- Turns one overhung feed wheel that pushes magnets through a wet grinder.
- Datum: the wheel's mid-plane, y toward the drive, mm.
- Wheel hub: bore 25, from y −14 to 50, key 8 x 7 x 32 centred at 13. An M10 bolt with a washer clamps it from the front.
- Bearings: two 6206 (30 x 62 x 16), at y 50 to 66 and 239 to 255. The hub presses on the front one's inner ring.
- Gearbox: hollow output, bore 25, from y 258 to 301, key 8 x 7 x 32 centred at 277.
- Loads at y 0: 1,500 N pinch, with up to 1,200 N along the row when the tyre slips at radius 85. Up to 10 rpm.
- Coolant may creep in along the hub.
- 80 a year.

The two wheel loads combine to 1,920 N. At y 51, where the 25 mm end meets the bearing seat, they bend the shaft with 98 N m, or 64 MPa. The torque of 102 N m adds 33 MPa of shear, and together they make about 86 MPa. Hardened and tempered 420 stands well above that, and resists coolant.

The shaft is turned, and the seats are ground after hardening. Both bearing seats are 30.01 mm for a light press fit. Undercuts 2.5 mm wide let the grinding wheel run out at the shoulders. Between the bearings the body is 38 mm, which gives each inner ring a 4 mm shoulder.

The front end stops at y −13, 1 mm inside the hub. The M10 bolt therefore pulls the hub against the bearing and does not bottom on the shaft.

The model, in OpenSCAD:

```openscad
// Feed shaft. It lies along z, which is the brief's y; z 0 is the wheel's mid-plane.

$fn = 96;

SLIP = 0.02;
TIGHT = 0.01;
// run-out for the grinding wheel: width, and depth on the diameter
UNDERCUT_W = 2.5;
UNDERCUT = 0.6;
FEED_HUB_NOSE = -14;
CARRIAGE_Y = [115, 255];
QUILL_Y = 50;
FEED_BEARING = [30, 62, 16];
FEED_KEYS_Y = [13, CARRIAGE_Y[1] + 22];
M10_PITCH = 1.5;
eps = 0.01;

rear = CARRIAGE_Y[1];
bore = FEED_BEARING[0];
width = FEED_BEARING[2];
nose = FEED_HUB_NOSE + 1;
front_seat = QUILL_Y + width;
rear_seat = rear - width;

// The corners of steps [diameter, up to z]; outer edges are chamfered by edge, or by the whole of a lower shoulder.
function flank(start, steps, edge) =
    let (sizes = concat([0], [for (s = steps) s[0]], [0]))
    [for (i = [0 : len(steps) - 1])
        let (
            r = steps[i][0] / 2,
            from = i == 0 ? start : steps[i - 1][1],
            to = steps[i][1],
            rise = r - sizes[i] / 2,
            fall = r - sizes[i + 2] / 2,
            first = max(0, min(edge, rise)),
            last = max(0, min(edge, fall))
        )
        each concat(
            rise > edge ? [[r - first, from]] : [],
            [[r, from + first], [r, to - last]],
            fall > edge ? [[r - last, to]] : []
        )
    ];

// A shaft along z from start, through steps [diameter, up to z].
module stepped(start, steps, edge) {
    rotate_extrude()
        polygon(concat(
            [[0, start]],
            flank(start, steps, edge),
            [[0, steps[len(steps) - 1][1]]]
        ));
}

// A round-ended seat on the +y side of a shaft along z.
module keyseat(d, width, depth, middle, length) {
    translate([0, d, middle])
        rotate([90, 0, 0])
            linear_extrude(d / 2 + depth)
                hull()
                    for (side = [-1, 1])
                        translate([0, side * (length - width) / 2])
                            circle(d = width);
}

// Blind threads up from a face. The drill goes three pitches further.
module tapped(m, pitch, face, depth) {
    translate([0, 0, face - eps]) {
        cylinder(d = m, h = depth + eps);
        cylinder(d = m - pitch, h = depth + 3 * pitch + eps);
    }
}

difference() {
    stepped(nose, [
        [25 - SLIP, QUILL_Y + 1],
        [bore + TIGHT, front_seat - UNDERCUT_W],
        [bore - UNDERCUT, front_seat],
        [38, rear_seat],
        [bore - UNDERCUT, rear_seat + UNDERCUT_W],
        [bore + TIGHT, rear],
        [25 - SLIP, rear + 42]
    ], edge = 1);
    for (y = FEED_KEYS_Y)
        keyseat(25, 8, 4, y, 32);
    tapped(10, M10_PITCH, nose, 23);
}
```
